Cast epoxy insulators and transformers in a 12 kV switchgear cell are held to steel sheet by M12 bolts, and this piece gives the bolt its thread inside the resin. The bolt reaches up to 23 mm past the seat. In the worst case, a short circuit tilts an insulator and pulls on the thread with 4 kN. Some insulators have live metal on the same axis, 50 mm from the seat, and at least 12 mm of resin must remain in front of it; there a metal screen with a 38 mm bore also surrounds the place. The piece is earthed, and stays in the resin for good. With 26 in a cell, 10,400 are needed a year.

At over ten thousand a year this should drop complete from a bar lathe, so I choose free-cutting brass, which also can't rust in the resin.

It is 22 mm in diameter and 35 long, which leaves 15 mm of resin before the live metal. The M12 thread is 26 deep, 3 more than the longest bolt reaches, and the core hole stays blind so that resin can't get in.

Grip comes from a waist, 19 in diameter and 6 long, that starts 10 mm below the mouth. Its shoulder offers π/4 × (22² − 19²) = 97 mm² to the resin, so 4 kN presses with 41 MPa. The brass left between waist and thread is 170 mm² and sees 24 MPa. Against twist the waist does nothing. An M12 bolt of class 8.8 is tightened with up to 80 N·m, about half of which reaches the thread, and a smooth round outside would leave those 40 N·m to friction and the resin's bond. So the 10 mm between mouth and waist carry a straight knurl of 1 mm pitch, which the lathe rolls in the same run; they are turned to 21.7 first, since rolling raises the tips to 22. One flank of each of its 69 grooves, 0.4 deep, takes the twist. Together they offer 69 × 0.4 × 10 = 276 mm², and 40 N·m at a radius of 10.8 mm press on that with 13 MPa. The inner edge is rounded to 2 mm, because the electric field is strongest there and a sharp edge would raise it.

CAD program (OpenSCAD, mm):

```openscad
// Insert M12.

$fn = 96;

d = 12;             // thread
COARSE = 1.75;      // pitch
CORE_HOLE = 10.2;
DRILL_POINT = 0.3;  // of a drill's diameter
INSERT_D = 22;      // outer diameter
INSERT_LENGTH = 35;
THREAD_DEPTH = 26;
INSERT_R = 2;       // rounds an insert's inner end, where the field is strongest
KNURL_GROOVES = 69; // 1 mm pitch
KNURL_DEPTH = 0.4;
eps = 0.01;

// Tapped hole, with the core hole that runs on beyond it.
module blind_thread(d, depth) {
    r = CORE_HOLE / 2;
    end = depth + 2 * COARSE;
    rotate_extrude()
        polygon([
            [0, eps], [d / 2, eps], [d / 2, -depth], [r, -depth],
            [r, -end], [0, -end - DRILL_POINT * CORE_HOLE]
        ]);
}

// A cast-in insert: its mouth at z = 0, waisted so that the resin holds it.
module insert_body() {
    r = INSERT_D / 2;
    rotate_extrude()
        polygon(concat(
            [[0, 0], [r, 0], [r, -10], [r - 1.5, -10], [r - 1.5, -16], [r, -16]],
            [for (a = [0 : -3.75 : -90])
                [r - INSERT_R + INSERT_R * cos(a), -INSERT_LENGTH + INSERT_R + INSERT_R * sin(a)]],
            [[0, -INSERT_LENGTH]]
        ));
}

// Straight knurl from the mouth to the waist, so that the insert can't turn in the resin.
module knurl_grooves() {
    r = INSERT_D / 2;
    over = 0.1;  // beyond the outside
    translate([0, 0, -13])  // they run out in the waist
        linear_extrude(height = 13 + eps)
            for (k = [0 : KNURL_GROOVES - 1])
                rotate(k * 360 / KNURL_GROOVES)
                    polygon([
                        [r - KNURL_DEPTH, 0], [r + over, -KNURL_DEPTH - over], [r + over, KNURL_DEPTH + over]
                    ]);
}

difference() {
    insert_body();
    knurl_grooves();
    blind_thread(d, THREAD_DEPTH);
}
```
